A vacuum slab lifter grips stone through a foam ring. This part holds that ring under a steel plate, an oval of 800 x 400 with half-round ends. 60 a year, used outdoors.

- Foam ring: 18 wide, 20 high, outer edge an oval of 794 x 394; it must stand 12 proud.
- Rubber mat: 746 x 346 oval, bonded inside the ring.
- Air: a spindle nose 24.8 in diameter, with an O-ring, enters 13.6 deep from above at the centre. A 25 mm strainer is pushed in from below.
- Eight steel sleeves hang from the plate at (±352, 0), (±150, 0) and (±257, ±141). Each has a 14 mm barrel 13 long, then a flange 30 across and 4 thick. Their stud heads must not touch the stone.
- Four M8 bolt tips stand 1 mm below the plate at (±53, ±53).
- Load: 4.17 kN hanging or sideways, up to 100 off centre, from -10 to 40 °C.

The part is a large flat oval with pockets on both faces, so I rout it from 20 mm PVC sheet, which does not rust in slurry. The outline follows the steel plate.

From below I cut a groove 18 wide and 8 deep, which leaves 12 of the 20 mm foam proud. It starts 3 mm from the edge, to enclose as much area as possible.

PVC grows more than steel. At 352 from the centre, 30 degrees make a difference of about 0.6 mm. Each sleeve therefore gets 2 mm of room all round, in an 18 mm hole with a 34 mm counterbore, to be filled with elastic sealant. The counterbores are 7.2 deep in a sheet of exactly 20: 4 for the flange, 3 to keep the stud heads off the stone and 0.2 for play. What counts is the 12.8 mm of PVC that they leave above the flange, 0.2 less than the length of the barrel. It is measured from the top face, as the sheet's thickness varies by some tenths. Counterbores 7 deep from below would leave 13 mm, with no play: in a thick sheet the studs would clamp the PVC before the sleeves meet the plate, and it could not grow freely. With the load hanging 100 off centre, the worst flange carries about 1.3 kN, or 3 MPa.

The central port is 25, chamfered 1 mm on top so that the O-ring enters unharmed. Sideways load bears on this port, and the twist of an off-centre load goes through the sealant round the sleeves. Four pockets, 10 across and 3 deep, clear the bolt tips.

CAD program (CadQuery, mm):

```python
"""Seal carrier."""

from math import cos, radians, sin
import cadquery as cq

SIDES = (-1, 1)
LEAD_IN = 0.5
PLATE_L, PLATE_W = 800, 400
SEAL_PROUD, SEAL_INSET = 12, 3
SEAL_W, SEAL_H = 18, 20
CARRIER_T = 20
CARRIER_PORT, TIP_RELIEF_D, TIP_RELIEF = 25, 10, 3
STUD_R = 152
STUD_ANGLE = 68
STUD_INNER = 150
STUDS = [(s * ((PLATE_L - PLATE_W) / 2 + STUD_R * cos(radians(a))), STUD_R * sin(radians(a)))
         for s in SIDES for a in (-STUD_ANGLE, 0, STUD_ANGLE)] + [(s * STUD_INNER, 0) for s in SIDES]
STUD_SINK = 3
STUD_BARREL = 14
STUD_BRIM = 30
STUD_BRIM_T = 4
STUD_FLOAT = 2  # of elastic sealant round each sleeve, in which the carrier grows and shrinks
STUD_PLAY = 0.2  # the PVC above each flange, measured from the top face, is shorter than the barrel by this
FOOT_PITCH = 106
FOOT_BOLTS = [(a * FOOT_PITCH / 2, b * FOOT_PITCH / 2) for a in SIDES for b in SIDES]


def oval(inset, height):
    return cq.Workplane("XY").slot2D(PLATE_L - 2 * inset, PLATE_W - 2 * inset).extrude(height)


groove = oval(SEAL_INSET, SEAL_H - SEAL_PROUD).cut(oval(SEAL_INSET + SEAL_W, SEAL_H - SEAL_PROUD))

carrier = (
    oval(0, CARRIER_T)
    .cut(groove)
    .faces(">Z").workplane(origin=(0, 0, CARRIER_T))
    .hole(CARRIER_PORT)
    .pushPoints(FOOT_BOLTS)
    .hole(TIP_RELIEF_D, TIP_RELIEF)
    .faces("<Z").workplane(origin=(0, 0, 0))
    .pushPoints(STUDS)
    .cboreHole(STUD_BARREL + 2 * STUD_FLOAT, STUD_BRIM + 2 * STUD_FLOAT, STUD_SINK + STUD_BRIM_T + STUD_PLAY)
    .edges(cq.selectors.NearestToPointSelector((0, 0, CARRIER_T)))
    .chamfer(2 * LEAD_IN)
)

result = carrier
```
